On each side of a drone a front and a rear leg must be tied together, so that they don't spread in a landing. 400 a year.

All in one upright plane, with heights from the floor and y from the middle: the legs stand at y ±146. A clamp on each holds a 16 mm round, upright, at y ±109, from height 481 to 495. Battery leads cross the plane between the legs; keep y -90 to 90 open from height 450 to 505.

In a hard landing each clamp is pushed along y with up to 230 N, toward the other or away from it. The part lives outdoors, and any open ends are closed with rubber plugs.

A straight tie between the clamps would be stiffest, but it would run through the battery leads. So the brace dips under them as a U, bent from one 16 x 1.5 mm tube to suit the clamps.

Its axis runs down from height 496 to 416 and across. The dip costs bending: 230 N x 72 mm = 16.6 N m along the bottom. Two upright 5 mm holes at y ±65 pass through the top and bottom walls, where the stress is highest. They leave about 128 mm³, so 130 MPa, roughly half of what 6061-T6 yields at.

The bends have a radius of 36, a little over two diameters. The uprights are then straight from height 452, well below the clamps. The tube is bent in the softer T4 temper and aged to T6 afterwards, since hard tube would crack at this radius. It is drilled after bending and anodised. Each end stands 1 mm over its clamp, so that the plug can be fitted.

The model, in CadQuery:

```python
"""Side brace."""

import cadquery as cq

SIDES = (1, -1)
BAR_D = 16
BRACE_WALL = 1.5
BRACE_Y, BRACE_TOP, BRACE_Z, BRACE_BEND, BRACE_HOLES, BRACE_HOLE_D = 109, 496, 416, 36, 65, 5


BRACE_PATH = (
    cq.Workplane("YZ")
    .moveTo(-BRACE_Y, BRACE_TOP)
    .lineTo(-BRACE_Y, BRACE_Z + BRACE_BEND)
    .tangentArcPoint((-BRACE_Y + BRACE_BEND, BRACE_Z), relative=False)
    .lineTo(BRACE_Y - BRACE_BEND, BRACE_Z)
    .tangentArcPoint((BRACE_Y, BRACE_Z + BRACE_BEND), relative=False)
    .lineTo(BRACE_Y, BRACE_TOP)
)

brace = (
    cq.Workplane("XY", origin=(0, -BRACE_Y, BRACE_TOP))
    .circle(BAR_D / 2)
    .circle(BAR_D / 2 - BRACE_WALL)
    .sweep(BRACE_PATH)
)

holes = (
    cq.Workplane("XY", origin=(0, 0, BRACE_Z + BAR_D))
    .pushPoints([(0, side * BRACE_HOLES) for side in SIDES])
    .circle(BRACE_HOLE_D / 2)
    .extrude(-2 * BAR_D)
)

result = brace.cut(holes)
```
